- Front half of a warehouse robot's cover. 300 a year.
- Datum: robot's middle, x to the nose, heights from the floor.
- It seats on steel faces at y ±447 and radius 597. M5 threads: flanks x 128 and 205, 54 high; nose ±12.5°, 48 high, and ±36.7°, 54 high; roof (11, ±361), 209 high.
- Tyres: 165 across, axle x 0.
- Bumper: from x 308 round the nose, top 36.5 high.
- Scanner: 60 square at x 441, looking forward from 186 up.
- Lift opening: 670 × 600, front corners 150. A deck turns 242 high; fingers need 25.
- Flank lamps: 80 × 17 at x 242, 86 high; 60 × 17 at x 252, 54 high.
- Light strip: 19 high, from x 178 round the nose, falling from 113 to 75.
- 5 to 40 °C, knocks, leaning hands.

A shell this large, 300 times a year, suits vacuum-formed ABS. The walls are 3.5 thick with 1° of draft, and the shoulder is rounded to 8 so that the sheet doesn't thin at a sharp edge.

The hood starts at 218, 24 under the deck's level at its crown. The crown itself falls in the lift opening, and what remains keeps the 25 for fingers. From there it drops to about 143 at the nose, which frees the scanner's view.

Forming gives no openings, so all are routed. The scanner's is 68 × 63, the wheel arches have a radius of 94, and the lower edge is cut to 37 over the bumper.

The screw holes are 7 for M5. ABS grows by about 600 × 0.00008 × 20 = 1 mm over half the robot when 20 K warmer, and forming scatters too.

The strip's slot runs right round the nose, so there the hood hangs from the flanks alone until bridges are bonded behind the slot.

CAD program (CadQuery, mm):

```python
"""Front shell."""

import math
import cadquery as cq

BODY_R, BODY_W, BODY_CORNER = 600, 450, 150
SKIRT_Z, SHELL_WALL, SHELL_DRAFT, SHOULDER_R = 22, 3.5, 1, 8
SEAM, SEAM_NOTCH, SEAM_NOTCH_Z, SEAM_NOTCH_R = 1.5, 6, 190, 3.5
ARCH_R = 94
EDGE_NOTCH_X, EDGE_NOTCH_Z = 306, 37
WELL_X, WELL_Y, WELL_FRONT_R = 335, 300, 150  # opening for the lift
ROOF_Z = 218
HOOD = [(-40, 218, 369, 214, 401, 207, 198), (60, 217, 362, 213, 397, 205, 197), (160, 213, 350, 209, 389, 200, 192),
        (260, 204, 330, 200, 376, 187, 180), (360, 191, 302, 186, 352, 168, 163), (460, 173, 265, 167, 318, 149, 144),
        (560, 152, 211, 147, 268, 133, 130), (660, 127, 160, 124, 215, 117, 115)]
QUARTER = 34  # direction in which the light strip's slot is cut at the corners
STRIP_X, STRIP_SIDE_END, STRIP_Z, STRIP_DIP, STRIP_H, STRIP_END_R = 178, 320, 113, 38, 19, 6
STRIP_FALL = (190, 108, -140)  # across the quarter: where the dip starts, turns and ends
BAR_H = 17
BAR_R = 5
LONG_BAR, SHORT_BAR, LONG_BAR_Z, SHORT_BAR_Z = 80, 60, 86, 54
FRONT_BARS = (242, 252)
SKIRT_SCREW_Z = 54
FRONT_SKIRT_X = (128, 205)
END_SCREWS = [(-36.7, 54), (-12.5, 48), (12.5, 48), (36.7, 54)]  # direction and height
ROOF_SCREW = (11, 361)
SHELL_HOLE = 7  # 1 of room all round each M5 screw, for the forming's scatter and its growth when warm
SCANNER_X = 441
SCANNER_SIDE = 60
SCANNER_HOLE_R = 3.5
DECK_Z = 242
WHEEL_D = 165
AXLE_Z = WHEEL_D / 2


def polar(r, angle, z=None):
    x, y = r * math.cos(math.radians(angle)), r * math.sin(math.radians(angle))
    return (x, y) if z is None else (x, y, z)


def corner_of(r, w, corner):
    """Centre and direction of the corner that joins the flat at w to the circle r."""
    x = math.sqrt((r - corner) ** 2 - (w - corner) ** 2)
    return (x, w - corner), math.degrees(math.atan2(w - corner, x))


def half_plan(r, w, corner, back, z=0.0):
    """The outline of one end, from the flat at +y round to the flat at -y, closed at x = back."""
    (x, y), angle = corner_of(r, w, corner)
    mx, my = polar(corner, (angle + 90) / 2)
    ex, ey = polar(r, angle)
    return (
        cq.Workplane("XY", origin=(0, 0, z))
        .moveTo(back, w)
        .lineTo(x, w)
        .threePointArc((x + mx, y + my), (ex, ey))
        .threePointArc((r, 0), (ex, -ey))
        .threePointArc((x + mx, -y - my), (x, -w))
        .lineTo(back, -w)
        .close()
        .val()
    )


def wall_inset(z):
    return (z - STRIP_Z) * math.tan(math.radians(SHELL_DRAFT))


def wall_plan(z, inset, back=-20):
    d = inset + wall_inset(z)
    return half_plan(BODY_R - d, BODY_W - d, BODY_CORNER - d, back, z)


def facing_out(angle, r=0.0, z=0.0):
    """An upright plane that looks outward in that direction, r from the middle."""
    return cq.Plane(origin=polar(r, angle, z), xDir=polar(1, angle + 90, 0), normal=polar(1, angle, 0))


def hood_section(row, drop):
    """Fender, valley, flank and crowned hood at one station, lowered by drop."""
    x, crown, hood_y, hood_z, valley_y, valley_z, shoulder_z = row
    fender, flank = (valley_z - shoulder_z) / (BODY_W - valley_y), (hood_z - valley_z) / (valley_y - hood_y)
    steep = drop * math.hypot(1, flank)
    left = [
        cq.Vector(x, BODY_W + 50, shoulder_z - 50 * fender - drop),
        cq.Vector(x, valley_y + 12, valley_z - 12 * fender - drop),
        cq.Vector(x, valley_y - 10, valley_z + 10 * flank - steep),
        cq.Vector(x, hood_y + 6, hood_z - 6 * flank - steep),
        cq.Vector(x, hood_y - 10, hood_z + (crown - hood_z) * 20 / hood_y - drop),
    ]
    right = [cq.Vector(x, -p.y, p.z) for p in left]
    top = cq.Edge.makeThreePointArc(left[4], cq.Vector(x, 0, crown - drop), right[4])
    sides = [
        [
            cq.Edge.makeLine(a, b),
            cq.Edge.makeSpline([b, c], tangents=[b - a, d - c]),
            cq.Edge.makeLine(c, d),
            cq.Edge.makeSpline([d, e], tangents=[d - c, way]),
        ]
        for (a, b, c, d, e), way in ((left, top.tangentAt(0)), (right, top.tangentAt(1) * -1))
    ]
    under = [right[0], cq.Vector(x, right[0].y, -50), cq.Vector(x, left[0].y, -50), left[0]]
    return cq.Wire.assembleEdges(
        [*sides[0], top, *reversed(sides[1]), *(cq.Edge.makeLine(p, q) for p, q in zip(under, under[1:]))]
    )


def front_body(inset, foot):
    """The solid front half, inset from its outer face, standing on z = foot."""
    slopes = [(b[1] - a[1]) / (b[0] - a[0]) for a, b in zip([HOOD[0], *HOOD], [*HOOD[1:], HOOD[-1]])]
    hood = cq.Solid.makeLoft([hood_section(row, inset * math.hypot(1, slope)) for row, slope in zip(HOOD, slopes)])
    walls = cq.Solid.makeLoft([wall_plan(foot, inset), wall_plan(DECK_Z, inset)], True)
    return (
        cq.Workplane(obj=walls)
        .intersect(cq.Workplane(obj=hood))
        .faces()
        .filter(lambda f: abs(f.normalAt().z) < 0.1 and f.normalAt().x > -0.9)
        .edges()
        .filter(lambda e: e.BoundingBox().zmin > STRIP_Z)
        .fillet(SHOULDER_R - inset)
    )


def strip_height(across):
    """Middle of the light strip: two arcs take it from its height on the sides to that round the end."""
    start, turn, end = STRIP_FALL
    radius = ((start - end) ** 2 + STRIP_DIP ** 2) / (2 * STRIP_DIP)
    upper = radius * (start - turn) / (start - end)
    if across >= turn:
        return STRIP_Z - upper + math.sqrt(upper ** 2 - max(start - across, 0) ** 2)
    return STRIP_Z - STRIP_DIP + radius - upper - math.sqrt((radius - upper) ** 2 - max(across - end, 0) ** 2)


def strip_zone():
    """All that lies level with the light strip."""
    start, turn, end = STRIP_FALL
    half = STRIP_H / 2

    def upper(across):
        return (across, strip_height(across) + half)

    def lower(across):
        return (across, strip_height(across) - half)

    quarter = (
        cq.Workplane(facing_out(QUARTER))
        .moveTo(*upper(start + 30))
        .lineTo(*upper(start))
        .threePointArc(upper((start + turn) / 2), upper(turn))
        .threePointArc(upper((turn + end) / 2), upper(end))
        .lineTo(*upper(-400))
        .lineTo(*lower(-400))
        .lineTo(*lower(end))
        .threePointArc(lower((turn + end) / 2), lower(turn))
        .threePointArc(lower((start + turn) / 2), lower(start))
        .lineTo(*lower(start + 30))
        .close()
        .extrude(BODY_R + 50)
    )
    side = (
        cq.Workplane("XZ", origin=(0, BODY_W - 30, 0))
        .center((STRIP_X + STRIP_SIDE_END) / 2, STRIP_Z)
        .rect(STRIP_SIDE_END - STRIP_X, STRIP_H)
        .extrude(-60)
        .edges("|Y")
        .fillet(STRIP_END_R)
    )
    left = cq.Workplane("XY").box(4 * BODY_R, 2 * BODY_R, 2 * BODY_R, centered=(True, False, True))
    return quarter.union(side).intersect(left).mirror("XZ", union=True)


def window(x, z, length, height, r):
    """A rounded bar across the whole body, to cut the same opening in both sides."""
    return (
        cq.Workplane("XZ")
        .center(x, z)
        .rect(length, height)
        .extrude(BODY_R, both=True)
        .edges("|Y")
        .fillet(r)
    )


# the skin with its seam and well
behind_seam = cq.Workplane("YZ", origin=(SEAM, 0, 0)).rect(4 * BODY_R, 4 * BODY_R).extrude(-100)
well = cq.Workplane("XY").rect(2 * WELL_X, 2 * WELL_Y).extrude(DECK_Z).edges("|Z").fillet(WELL_FRONT_R)
shell = front_body(0, SKIRT_Z).cut(front_body(SHELL_WALL, 0)).cut(behind_seam).cut(well)

# arches, notches and windows
shell = (
    shell
    .cut(cq.Workplane("XZ").center(0, AXLE_Z).circle(ARCH_R).extrude(BODY_R, both=True))
    .cut(window(0, 0, 2 * SEAM_NOTCH, 2 * SEAM_NOTCH_Z, SEAM_NOTCH_R))
    .cut(window(EDGE_NOTCH_X + BODY_R / 2, EDGE_NOTCH_Z / 2, BODY_R, EDGE_NOTCH_Z, SEAM_NOTCH_R))
)
for x, z, length in zip(FRONT_BARS, (LONG_BAR_Z, SHORT_BAR_Z), (LONG_BAR, SHORT_BAR)):
    shell = shell.cut(window(x, z, length, BAR_H, BAR_R))
shell = shell.cut(strip_zone())

# screw holes
shell = shell.cut(
    cq.Workplane("XZ")
    .pushPoints([(x, SKIRT_SCREW_Z) for x in FRONT_SKIRT_X])
    .circle(SHELL_HOLE / 2)
    .extrude(BODY_R, both=True)
)
for angle, z in END_SCREWS:
    shell = shell.cut(cq.Workplane(facing_out(angle, BODY_R, z)).circle(SHELL_HOLE / 2).extrude(10, both=True))
shell = shell.cut(
    cq.Workplane("XY", origin=(0, 0, ROOF_Z))
    .pushPoints([(ROOF_SCREW[0], s * ROOF_SCREW[1]) for s in (-1, 1)])
    .circle(SHELL_HOLE / 2)
    .extrude(-20)
)

# opening for the scanner
shell = shell.cut(
    cq.Workplane("XY")
    .center(SCANNER_X, 0)
    .rect(SCANNER_SIDE + 8, SCANNER_SIDE + 3)
    .extrude(DECK_Z)
    .edges("|Z")
    .fillet(SCANNER_HOLE_R)
)

result = shell
```
